Four outer feet reach down from a robot gripper, one at each corner. Each has a suction cup and a spring-loaded rest, and moves on an air cylinder. One part should serve all four corners.

From the yoke's centre, seen from below, x along the gripper's length and y toward its centre line:

- Yoke 81 mm (x) by 30 mm: M5 threads at x ±15, y ±10; centring sleeves, 9 mm in diameter and 1.9 mm proud, at (−15, −10) and (15, 10).
- Cup at y −28 and rest at y 76 or −76, both at x 127 or −127, depending on the corner.
- Both sit on M25 × 1.5 sleeves clamped by nuts 32 mm across flats.
- Load at the cup: 59 N down in work, up to 190 N up when the tool is parked.
- Plate mass: 2.2 kg at most, or the cylinder can't lift it with its work at 2 g.
- Free places for added devices.
- Eight a year.

One plate for four corners means drilling every place that any corner uses: three 26 mm holes at each end, at y −76, −28 and 76. A foot fills two of them, and the other four stay free. Six M6 threads add more fixing points.

The plate is 310 × 204 × 12 mm, milled from 6061-T6. That leaves room for the 32 mm nuts round the outer holes. Parked, 190 N acts 86 mm beyond the yoke's edge: 16 N m. Even if only the 30 mm of width that the yoke holds bore it, that is 16 N m over 720 mm³, or 23 MPa, a tenth of the alloy's yield strength.

Strength is therefore no issue; mass is. The plate weighs about 1.92 kg, inside the 2.2 kg limit, but it uses up most of the cylinder's reserve. I accept that for the free places, but whatever is added to a foot must stay under 0.28 kg in all.

Corners are cut 16 mm. Two 9 mm seats take the centring sleeves.

CAD program (FreeCAD, mm):

```python
"""Foot plate, drawn upside down: the face at z = 0 lies against the yoke, and z points down to the work."""

import FreeCAD as App
import Part
from FreeCAD import Vector

CLEAR = {3: 3.4, 4: 4.5, 5: 5.5, 6: 6.6, 8: 9, 10: 11}
EDGE = 0.8  # chamfer round both faces
LEAD_IN = 0.4  # chamfer of reamed holes
YOKE_SCREWS = [(x, y) for x in (-15, 15) for y in (-10, 10)]
CENTRING = 9
CENTRING_SEAT = 2.1
ARM_T = 12
PLUNGER_HOLE = 26
FOOT_W = 204
FOOT_L = 310
FOOT_CUT = 16
FOOT_HOLE_X, FOOT_HOLE_Y, FOOT_CUP_X, FOOT_SPARE = 76, 127, 28, 70

FOOT_HOLES = [(s * FOOT_HOLE_Y, y) for s in (-1, 1) for y in (-FOOT_HOLE_X, -FOOT_CUP_X, FOOT_HOLE_X)]
FOOT_SPARES = [(k * FOOT_SPARE, s * FOOT_HOLE_X) for k in (-1, 0, 1) for s in (-1, 1)]


def bore(part, points, d, depth):
    return part.cut([Part.makeCylinder(d / 2, depth, Vector(x, y, 0)) for x, y in points])


def through(part, points, d):
    return part.cut([Part.makeCylinder(d / 2, ARM_T + 2, Vector(x, y, -1)) for x, y in points])


def lead_in(part, points, d):
    return part.cut([Part.makeCone(d / 2 + LEAD_IN, d / 2, LEAD_IN, Vector(x, y, 0)) for x, y in points])


def centred(screws):
    """The two opposite screws of a yoke that have a centring sleeve."""
    return [screws[0], screws[-1]]


def break_edges(part):
    edges = [e for e in part.Edges if abs(e.CenterOfMass.z - ARM_T / 2) > ARM_T / 2 - 0.1]
    return part.makeChamfer(EDGE, edges)


def carrier(length, width, cut, holes, screws):
    """A plate with cut corners that bolts to a yoke and takes plungers."""
    x, y = length / 2, width / 2
    outline = Part.makePolygon([
        Vector(-x + cut, -y, 0),
        Vector(x - cut, -y, 0),
        Vector(x, -y + cut, 0),
        Vector(x, y - cut, 0),
        Vector(x - cut, y, 0),
        Vector(-x + cut, y, 0),
        Vector(-x, y - cut, 0),
        Vector(-x, -y + cut, 0),
        Vector(-x + cut, -y, 0),
    ])
    plate = Part.Face(outline).extrude(Vector(0, 0, ARM_T))
    plate = through(plate, holes, PLUNGER_HOLE)
    plate = break_edges(plate)
    plate = through(plate, screws, CLEAR[5])
    plate = bore(plate, centred(screws), CENTRING, CENTRING_SEAT)
    return lead_in(plate, centred(screws), CENTRING)


plate = carrier(FOOT_L, FOOT_W, FOOT_CUT, FOOT_HOLES, YOKE_SCREWS)
plate = through(plate, FOOT_SPARES, 6)

result = plate
Part.show(result)
```
